- Closes the outer edge of a lawn edger's blade guard, so that less is thrown out sideways.
- Datum: blade spindle axis and the blade's outer face.
- Welded to the free edge of the guard's rim: 136 mm outside radius, 2 mm thick steel, 17.7 mm outside the blade's face. The rim runs from 30 degrees below the horizontal at the rear, over the top, to 7 degrees past upright.
- The blade sweeps a radius of 115 mm.
- To change the blade it is drawn outward 17.2 mm, then taken away forward and down.
- Hit by small stones and wet soil; 30,000 a year.

A drawn guard can't have its edge turned inward, because the punch couldn't come out, so this edge is a separate flat ring segment. It is stamped from 2 mm DC01, the rim's own thickness, which makes an even weld. It is powder coated after welding.

The outside follows the rim at 136 mm radius over the full arc. The inside is at 110 mm, so the lip overlaps the circle of the blade's tips by 5 mm and hides them from the side.

It stays flat. Bent toward the blade, it would use up the 0.5 mm that is left when the blade is drawn out for changing. The corners have a 2 mm radius.

The model, in OpenSCAD:

```openscad
/*
Guard lip.

The origin is on the spindle axis, level with the free edge of the guard's rim,
17.7 mm outside the blade's outer face. x points to the rear, y up and z outward.
*/

$fn = 96;

GUARD_R = 136;
GUARD_T = 2;
GUARD_ARC = [-30, 97];

function polar(r, angle) = [r * cos(angle), r * sin(angle)];

start = GUARD_ARC[0];
end = GUARD_ARC[1];

module lip() {
    linear_extrude(GUARD_T)
        offset(r = 2)
            offset(delta = -2)
                polygon(concat(
                    [for (a = [start:1:end]) polar(GUARD_R, a)],
                    [for (a = [end:-1:start]) polar(GUARD_R - 26, a)]
                ));
}

lip();
```
